The steered front wheels of our wrapping robot run light when its film carriage is at the top of the mast. We need a weight on the deck that adds at least 230 N to them. The wheelbase is 655 mm.

Take the centre line, 560 mm ahead of the rear axle, as the datum. The flat deck has two M8 threaded holes there, 60 mm to each side. Battery fittings begin 54 mm behind the datum, and the steering head begins 57 mm ahead of it. A cover's flange leaves 495 mm across at the front corners. A moving spring passes 85 mm above the deck; seen from above, its side never comes nearer than 26 mm to the centre of either hole.

The place is dry and covered. Expect starts and stops of about 1.2 m/s². One goes on each robot, 300 a year.

To put 230 N on the front wheels from 560 mm ahead, the block must weigh 230 × 655 / 560 = 269 N, or 27.4 kg. The space is long across the machine but shallow, so I use a plain steel bar of 100 × 80 mm section, sawn to 490 mm.

It weighs 30.7 kg and adds 30.7 × 9.81 × 560 / 655 = 257 N. Cast iron is less dense and would need a pattern for no gain.

The 80 mm height leaves 5 mm under the spring, and the length leaves 2.5 mm at each front corner. The bolts' heads stand higher than the spring's underside, but it passes at least 18 mm to the side of them. Two 9 mm holes go right through for long M8 bolts into the deck. There is no other machining; the sawn ends stay as they are and the block is painted.

CAD program (build123d, mm):

```python
"""Counterweight."""

from build123d import *

CLEAR = {3: 3.4, 4: 4.5, 5: 5.5, 6: 6.6, 8: 9, 10: 11, 12: 13.5}
UP = (0, 0, 0)
LOW = (Align.CENTER, Align.CENTER, Align.MIN)
HIGH = (Align.CENTER, Align.CENTER, Align.MAX)


def at(x=0, y=0, z=0, way=UP, turn=0):
    return Location((x, y, z), way) * Rot(0, 0, turn)


def bore(d, depth, *places):
    """Holes that go in against each place's +z."""
    with Locations(*places):
        Cylinder(d / 2, depth, align=HIGH, mode=Mode.SUBTRACT)


WEIGHT = (490, 100, 80)
WEIGHT_BOLTS = (-60, 60)

with BuildPart() as weight:
    Box(*WEIGHT, align=LOW)
    bore(CLEAR[8], WEIGHT[2], *(at(x, 0, WEIGHT[2]) for x in WEIGHT_BOLTS))

result = weight.part
```
